At the tip of a robot's wrist, a gear unit turns the tool flange. This part clamps the unit to the wrist and seals the gap round the flange.

Datum: the wrist's front face, distances forward.

- Gear unit: case 62 mm diameter, standing out to 21.5 mm. Eight M3 x 35 screws pass through it into the wrist, on a 56 mm circle, in an upper and a lower group of four at 28° spacing.
- The unit's turning hub is 42 mm, up to 23.5 mm. The tool flange follows, 40 mm, with its face at 33.5 mm.
- Flange seal: 40 x 47 x 3 mm. Wrist seal: O-ring 63 x 1.5 mm on the front face.
- A tool may reach back to 27.5 mm.
- The wrist swings through a slot 72 mm wide.
- The joint passes up to 27 N m. IP67.
- Made 400 times a year.

All its fits are round and share one axis, so it is turned from 6061-T6 in two chuckings, then drilled. The outside is 70 mm, which passes the slot with 1 mm on each side.

It must press on the gear unit and not on the wrist. A lip at 21.5 mm therefore bears on the case's end, while the rear edge stops 0.3 mm short of the wrist's face. The O-ring bridges that gap in a rebate that leaves it 1.15 mm, a squeeze of 23 %.

The screws' heads are sunk 3 mm and bear on 2.5 mm of metal over the case. With 6 mm counterbores on the 56 mm circle, 1.5 mm remains to the seal's 47 mm seat. The seal is pressed in flush from the front, so it can be changed once the tool is off.

The screw holes lead past both seals. With dry screws, only bare metal contact under the heads and at the lip would keep water from the gear unit, which misses IP67. The eight screws therefore go in with liquid gasket under their heads, which closes each hole at its mouth. It is renewed whenever a screw has been out.

Inside the lip the bore is 44 mm, 1 mm clear of the turning hub. The ring ends at 27 mm, half a millimetre behind the tool's limit. A shallow groove runs round the outside.

The model, in CadQuery:

```python
"""End ring. x points forward from the wrist's centre; the wrist's front face, the brief's datum, is at x = NOSE_X."""

import math
import cadquery as cq

FLANGE_X = 80
RING_D = 70
NOSE_X = 46.5
CLEARANCE = {3: 3.4, 4: 4.5, 5: 5.5, 6: 6.6, 8: 9, 10: 11, 12: 13.5}
COUNTERBORE = {3: 6, 4: 8, 5: 10, 6: 11, 8: 15, 10: 18, 12: 20}


def polar(r, angle):
    return r * math.cos(math.radians(angle)), r * math.sin(math.radians(angle))


J6_UNIT_D = 62
J6_UNIT_LENGTH = 25
J6_UNIT_PROUD = 2  # hub beyond the case
J6_UNIT_HOLES = [polar(28, a + b) for a in (0, 180) for b in range(-42, 43, 28)]
SEALS = {6: (40, 47, 3)}
J6_UNIT_X = 45
J6_HUB_X = J6_UNIT_X + J6_UNIT_LENGTH
RING_END = FLANGE_X - 6.5  # a tool may reach 6 over the spigot
RING_SCREW_M = 3
RING_SCREW_POINTS = [(-v, u) for u, v in J6_UNIT_HOLES]
RING_SCREW_SEAT = RING_END - 3


def turned(profile):
    """A solid of revolution through (diameter, place along the axis)."""
    return cq.Workplane("XY").polyline([(at, d / 2) for d, at in profile]).close().revolve(360, (0, 0, 0), (1, 0, 0))


RING_START, RING_LIP, RING_GROOVE = NOSE_X + 0.3, J6_HUB_X - J6_UNIT_PROUD, (61, 63, RING_D - 2)
RING_OUTSIDE = [(RING_D - 1, RING_START), (RING_D, RING_START + 0.5), (RING_D, RING_END - 2), (RING_D - 4, RING_END)]
NOSE_RING_SEAT = (67, NOSE_X + 1.15)
RING_INSIDE = [(NOSE_RING_SEAT[0], RING_START), NOSE_RING_SEAT, (J6_UNIT_D + 0.6, NOSE_RING_SEAT[1]), (J6_UNIT_D, NOSE_RING_SEAT[1] + 0.3),
               (J6_UNIT_D, RING_LIP), (44, RING_LIP), (44, RING_END - SEALS[6][2]),
               (SEALS[6][1], RING_END - SEALS[6][2]), (SEALS[6][1], RING_END - 0.3), (SEALS[6][1] + 0.6, RING_END)]

a, b, d = RING_GROOVE
part = turned(RING_OUTSIDE + RING_INSIDE[::-1]).cut(turned([(d, a), (RING_D + 1, a), (RING_D + 1, b), (d, b)]))

# these holes lead past both seals: liquid gasket goes under the heads
result = (
    part.copyWorkplane(cq.Workplane("YZ", origin=(RING_END, 0, 0)))
    .pushPoints(RING_SCREW_POINTS)
    .cboreHole(CLEARANCE[RING_SCREW_M], COUNTERBORE[RING_SCREW_M], RING_END - RING_SCREW_SEAT)
)
```
